This plate carries a servo motor beside the screw of an electric press and slides to tension the belt below it. Datum: its top face, on the screw's axis; the motor lies toward -x.

- Motor, 10 kg: axis at x = -134.8, pilot 95 x 3, four M8 at 45° on a 115 circle. It must lift out with its pulley on, 60 across.
- Press foot, on top: 102 square, with a pilot 55.9 x 3 pointing down and M6 screws at x and y = ±42, which pass through slots along x in the foot. The plate moves 4 mm toward +x and 1 mm toward -x.
- Tension bar: M4 at x = -75.5, y = ±42. Its jack screws lie at y = ±32, 5.5 above the plate, with 8 mm hexagons that need a spanner.
- Belt cover: pushed on from below, held at both ends by M4 screws at y = ±32.

The belt pulls up to 900 N. Dry hall. 300 a year.

The plate has to locate the motor squarely and slide straight under the press foot. I mill it from C45 plate, 237 x 102 x 10, and blacken it. Ten millimetres gives the motor's M8 screws full threads and leaves 3 mm of steel on each side of the M4 cover threads in the end faces.

- Motor seat: 95.04 across and 3.5 deep, so the flange rests on the face and not on the pilot. Inside it a 64 mm window passes the 60 mm pulley.
- Foot: a slot 56 wide and 61 long runs along the pilot. It keeps the plate centred and allows the 5 mm of travel. The round pilot can't stop the plate from turning: the two jack screws, set evenly against the foot, hold it square.
- Spanner: two pockets 30 x 17, 4.5 deep, give the jaws room under the jack screws' hexagons.
- Cover: the lower edges have a 1 mm chamfer, which spreads the cover's end walls as it goes on.

All other screws go into plain tapped through holes.

The model, in build123d:

```python
"""Drive plate. Top face at z = 0, the screw's axis at the origin."""

import math
from build123d import *

DOWN = (Align.CENTER, Align.CENTER, Align.MAX)
EDGE = 0.5  # lead-in chamfer
SLIP = 0.04  # added to the pilot's diameter for its seat
PITCH = {4: 0.7, 5: 0.8, 6: 1, 8: 1.25, 10: 1.5}
BELT_PITCH = 8
BELT_TEETH = 63
MOTOR_TEETH, SCREW_TEETH = 22, 36
MOTOR_R, SCREW_R = (n * BELT_PITCH / math.tau for n in (MOTOR_TEETH, SCREW_TEETH))
BELT_FREE = BELT_PITCH * (BELT_TEETH - (MOTOR_TEETH + SCREW_TEETH) / 2)
CENTRES = (BELT_FREE + math.sqrt(BELT_FREE**2 - 8 * (SCREW_R - MOTOR_R) ** 2)) / 4
MOTOR_X = -round(CENTRES, 1)
PLATE_X0, PLATE_X1, PLATE_W, PLATE_T = -186, 51, 102, 10
PLATE_LEAD_IN = 1  # spreads the cover's end walls as it goes on
PLATE_WINDOW = 64  # lets the motor pulley through
SLIDE_IN, SLIDE_OUT = 4, 1  # the plate's travel under the foot flange, to slacken and to tension the belt
COVER_SCREW_Y = 32
COVER_THREAD = 8
MOTOR_CIRCLE = 115
MOTOR_PILOT = 95
MOTOR_PILOT_H = 3
MOTOR_SEAT_D, MOTOR_SEAT_H = MOTOR_PILOT + SLIP, MOTOR_PILOT_H + 0.5
MOTOR_BOLTS = [45, 135, 225, 315]
BAR_X = -75.5
BAR_SCREW_Y = 42
JACK_Y = 32
SPANNER_X, SPANNER_L, SPANNER_W, SPANNER_H, SPANNER_CORNER = -60.5, 30, 17, 4.5, 7.5  # room for a spanner's jaws under their heads and nuts
FOOT_SCREW_PITCH = 84
FOOT_PILOT_D = 56


def polar(r, angle):
    return r * math.cos(math.radians(angle)), r * math.sin(math.radians(angle))


def circle_of(d, angles):
    return [polar(d / 2, a) for a in angles]


def broken(corners):
    """The closed outline (radius, z) through these corners, with their chamfers."""
    points, outline = [(c[0] / 2, c[1]) for c in corners], []
    for k, (p, corner) in enumerate(zip(points, corners)):
        for q in (points[k - 1], points[(k + 1) % len(points)]) if len(corner) > 2 else ():
            share = corner[2] / math.dist(p, q)
            outline.append((p[0] + (q[0] - p[0]) * share, p[1] + (q[1] - p[1]) * share))
        if len(corner) == 2:
            outline.append(p)
    return outline


def half_section(outside, inside=None):
    inside = inside or [(0, outside[0][1]), (0, outside[-1][1])]
    with BuildSketch(Plane.XZ) as section:
        Polygon(*broken(outside + inside[::-1]), align=None)
    return section.sketch


def tapped(d, thread, pitch=None):
    """A blind tapped hole from z = 0 down: the thread, the tap drill below it and the drill's point."""
    pitch = pitch or PITCH[d]
    core, depth = d - pitch, thread + 2 * pitch
    with BuildPart() as hole:
        revolve(half_section([(0, -depth - 0.18 * core), (core, -depth), (core, -thread), (d, -thread), (d, 0)], [(0, 0)]), Axis.Z)
    return hole.part


def bored(d, length, edge=EDGE, far_edge=True):
    """A hole from z = 0 down with its mouths chamfered."""
    far_end = [(d + 2 * edge, -length), (d, edge - length)] if far_edge else [(d, -length)]
    with BuildPart() as hole:
        revolve(half_section([*far_end, (d, -edge), (d + 2 * edge, 0)]), Axis.Z)
    return hole.part


FOOT_SCREWS = [(x * FOOT_SCREW_PITCH / 2, y * FOOT_SCREW_PITCH / 2) for x, y in ((1, 1), (-1, 1), (-1, -1), (1, -1))]
BAR_SCREWS = [(BAR_X, -BAR_SCREW_Y), (BAR_X, BAR_SCREW_Y)]
SLIDE_X, SLIDE_L = (SLIDE_IN - SLIDE_OUT) / 2, SLIDE_IN + SLIDE_OUT
MOTOR_SCREWS = [(MOTOR_X + x, y) for x, y in circle_of(MOTOR_CIRCLE, MOTOR_BOLTS)]
SPANNER_POCKETS = [(SPANNER_X, -JACK_Y), (SPANNER_X, JACK_Y)]

with BuildPart() as plate:
    with Locations(((PLATE_X0 + PLATE_X1) / 2, 0, 0)):
        Box(PLATE_X1 - PLATE_X0, PLATE_W, PLATE_T, align=DOWN)
    chamfer(plate.edges().group_by(Axis.Z)[0], PLATE_LEAD_IN)
    with BuildSketch():  # the plate slides along the foot flange's pilot
        with Locations((-SLIDE_X, 0)):
            SlotCenterToCenter(SLIDE_L, FOOT_PILOT_D)
    extrude(amount=-PLATE_T, mode=Mode.SUBTRACT)
    with BuildSketch():
        with Locations(*SPANNER_POCKETS):
            RectangleRounded(SPANNER_L, SPANNER_W, SPANNER_CORNER)
    extrude(amount=-SPANNER_H, mode=Mode.SUBTRACT)
    with Locations((MOTOR_X, 0)):
        add(bored(MOTOR_SEAT_D, MOTOR_SEAT_H, far_edge=False), mode=Mode.SUBTRACT)
        Hole(PLATE_WINDOW / 2)
    with Locations(*MOTOR_SCREWS):
        Hole(8 / 2)
    with Locations(*FOOT_SCREWS):
        Hole(6 / 2)
    with Locations(*BAR_SCREWS):
        Hole(4 / 2)
    with Locations(*[Location((x, y, -PLATE_T / 2), (0, turn, 0)) for x, turn in ((PLATE_X0, -90), (PLATE_X1, 90)) for y in (-COVER_SCREW_Y, COVER_SCREW_Y)]):
        add(tapped(4, COVER_THREAD), mode=Mode.SUBTRACT)

result = plate.part
```
